A tape head must follow its tracks by moving 0.25 mm up and down from its middle position, all the time the drive runs, without friction or play. Two equal parts, one 15.4 mm above the other, carry it from a plastic carriage; head, holder and coil weigh 4.5 g. A voice coil gives 0.5 N, of which about half should remain for acceleration at full travel. On carriage and holder each part is held by two M1.6 screws 5.6 mm apart, and the two pairs of screws are 16 mm apart. The seats are 10 mm wide and 4 mm long. Midway between them the head of the coil's screw, 4 mm across, reaches down through the lower part. With two in each drive, 60,000 are needed a year.

Leaf springs in a parallel pair let the head move up and down but keep it upright, and nothing rubs. I use hard stainless spring strip, 0.1 mm thick, pierced and blanked flat.

The piece is 20 × 10 mm, with a 4 mm land at each end for the screws and 12 mm free between them. A full-width leaf would be twice as stiff as I want, so a 12 × 5 mm window leaves two strips of 2.5 mm. Keeping them at the outer edges resists twisting, and leaves 0.5 mm on each side of the coil's screw head.

Each strip gives 12 × 190,000 × 0.00021 / 12³ = 0.275 N/mm, the pair of parts with four strips 1.1 N/mm. At 0.25 mm that takes 0.28 N of the coil's 0.5. The stress there is about 100 MPa, small for hard strip that must bend without end.

With 4.5 g the head resonates near 80 Hz, which the servo has to control. The window's corners are rounded to 1 mm, and 1.8 mm holes clear the screws.

CAD program (FreeCAD, mm):

```python
"""Flexure. The pair gives 1.1 N a mm, and rings at 80 Hz with the 4.5 g that it carries."""

import FreeCAD as App
import Part
from FreeCAD import Vector

HEAD_T = 3
FLEX_T = 0.1
FLEX_W = 10
FLEX_L = 12
FLEX_LAND = 4
FLEX_PITCH = 5.6
FLEX_X = (-HEAD_T - 1.5 * FLEX_LAND - FLEX_L, -HEAD_T - FLEX_LAND / 2)  # the middles of a flexure's lands, on carriage and holder
FLEX_SCREWS = [(x, s * FLEX_PITCH / 2) for x in FLEX_X for s in (-1, 1)]

middle = Vector(sum(FLEX_X) / 2, 0, 0)


def rounded_plate(length, width, radius):
    plate = Part.makeBox(length, width, FLEX_T, middle - Vector(length / 2, width / 2, 0))
    upright = [e for e in plate.Edges if abs(e.tangentAt(e.FirstParameter).z) > 0.9]
    return plate.makeFillet(radius, upright)


window = rounded_plate(FLEX_L, FLEX_W / 2, 1)

flexure = rounded_plate(FLEX_L + 2 * FLEX_LAND, FLEX_W, 0.5).cut(window)

screws = [Part.makeCylinder(1.8 / 2, FLEX_T, Vector(x, y, 0)) for x, y in FLEX_SCREWS]

result = flexure.cut(screws)
Part.show(result)
```
